- Fills the rear left corner of a drone's body, between the side panel and a battery door that drops open.
- Datum: x forward and y left from body centre, z up from the ground.
- Door: its edge is at y = 71.8 and must swing freely. The door's outer skin continues the cheek's, and stands at x = −135.7 there, upright above z = 264.
- Side panel: faces at y = 98 and 100. Rear edge from (x −105, z 243.5) to (−111, 280), then upright. Holes for M2.5 screws at (−99, 256) and (−99, 319).
- An arm root leaves this corner above z = 339; stay behind x = −119 there.
- The middle deck, z = 336.5 to 339.5, reaches back to (−124, 80) inside the corner. The top deck's underside is at z = 374.5.
- A battery tray and its rail pass inside, out to y = 71.6.
- It carries no load beyond handling, and sees showers and sun.
- Yearly need: 150.

A small, handed corner piece at 150 a year doesn't repay a mould, so it is printed in PA12 powder. Paint covers the grain and keeps the sun off.

The skin is 2.2 mm and made of flat facets that run on from the door. The main one slants from the side panel toward the tail. Below z = 264 a sloping facet leads in to the belly. The inner edge stops at y = 72.1, which leaves the door 0.3 mm and stays outside the tray's way.

Two lugs grow from the skin and reach forward behind the side panel. Each is 8 mm high and about 3 mm thick, with a 3.5 mm hole for an M2.5 insert, because screws cut straight into thin nylon would strip after a few removals. Both screws come in from the side.

The rim keeps 0.2 mm from the panel, and steps back to x = −119.5 above z = 339 to let the arm root out.

CAD program (CadQuery, mm):

```python
"""Left tail cheek."""

import math
import cadquery as cq

ROOT_H, PLATE_T, PANEL_T = 35, 3, 2
LOW_Z = 319  # front arms
HIGH_Z = LOW_Z + ROOT_H + PLATE_T  # rear arms
BELLY_Z = 243.5
MID_Z = LOW_Z + ROOT_H / 2
BAY_Z = MID_Z + PLATE_T
TOP_Z = HIGH_Z + ROOT_H / 2
HALF_W = 100  # half the body's width
INNER_W = HALF_W - PANEL_T
SEAM = 0.2
PANEL_REAR = -111
PANEL_KNEE = 280
PANEL_FOOT = (-105, 104)
COVER_LUG_X = 99
COVER_LUG_Z = 256
WALL = 2.2
DRAFT = 0.7
LUG_T = 3.2
LUG_H = 8
TAIL_X, TAIL_W, TAIL_KNEE, TAIL_HEEL = -146, 60, 302, (-138, 266)
DOOR_W = 143.6
DOOR_GAP = 0.3


def tan(degrees):
    return math.tan(math.radians(degrees))


TAIL_SCREWS = [(-COVER_LUG_X, COVER_LUG_Z), (-COVER_LUG_X, LOW_Z)]


def wall_facet(a, b, z):
    """An upright facet through a and b at height z."""
    return [(*a, z), (*b, z), (*a, z + 10)]


def slope_facet(a, b):
    """A facet that runs right across, through two points (x, z)."""
    return [(a[0], 0, a[1]), (b[0], 0, b[1]), (a[0], 10, a[1])]


def outward(facet):
    a, b, c = [cq.Vector(*p) for p in facet]
    normal = (b - a).cross(c - a).normalized()
    return normal * math.copysign(1, normal.dot(a - cq.Vector(0, 0, LOW_Z)))


TAIL_FACETS = [
    slope_facet((TAIL_X, TAIL_KNEE), (TAIL_X, TOP_Z)),
    slope_facet((TAIL_X, TAIL_KNEE), TAIL_HEEL),
    slope_facet(TAIL_HEEL, (PANEL_FOOT[0], BELLY_Z)),
    wall_facet((PANEL_REAR, HALF_W), (TAIL_X, TAIL_W), BAY_Z),
    wall_facet((PANEL_FOOT[0], HALF_W), (PANEL_FOOT[0] - 10, HALF_W - 10 * tan(DRAFT)), BAY_Z),
]
TAIL_RIM = [(PANEL_FOOT[0] - SEAM, BELLY_Z), (PANEL_REAR - SEAM, PANEL_KNEE), (PANEL_REAR - SEAM, MID_Z + 2.3), (-119.5, MID_Z + 2.5), (-119.5, TOP_Z - SEAM)]


def faceted(facets, inset=0):
    """The left half of the solid behind a set of facets; inset gives the room inside a wall."""
    solid = cq.Workplane("XY", origin=(0, 75, 200)).box(400, 150, 250, centered=(True, True, False))
    for points in facets:
        normal = outward(points)
        plane = cq.Plane(origin=cq.Vector(*points[0]) - normal * inset, normal=normal)
        solid = solid.cut(cq.Workplane(plane).rect(1000, 1000).extrude(1000))
    return solid


LUG_Y = INNER_W - 0.1 - LUG_T / 2


def lug(x, z, length=40, draft=0.5):
    """A drafted tongue that grows from its tip toward the cover's wall."""
    width, height = LUG_T - 0.2, LUG_H
    growth = 2 * length * tan(draft)
    return (
        cq.Workplane("YZ", origin=(x + LUG_H / 2, LUG_Y, z))
        .rect(width, height)
        .workplane(offset=-length)
        .rect(width + growth, height + growth)
        .loft()
    )


def make_left_tail_cheek():
    # all that lies behind the rim and to the left of the door
    side = (
        cq.Workplane("XZ", origin=(0, DOOR_W / 2 + DOOR_GAP, 0))
        .polyline([*TAIL_RIM, (-170, TAIL_RIM[-1][1]), (-170, TAIL_RIM[0][1])])
        .close()
        .extrude(-50)
    )
    cheek = faceted(TAIL_FACETS).cut(faceted(TAIL_FACETS, WALL)).intersect(side)

    # lugs behind the side panel
    within = faceted(TAIL_FACETS, WALL / 2)
    for x, z in TAIL_SCREWS:
        cheek = cheek.union(lug(x, z).intersect(within))

    # holes for M2.5 inserts
    holes = (
        cq.Workplane("XZ", origin=(0, INNER_W + 0.2 + 1, 0))
        .pushPoints(TAIL_SCREWS)
        .circle(3.5 / 2)
        .extrude(LUG_T + 2)
    )
    return cheek.cut(holes)


result = make_left_tail_cheek()
```
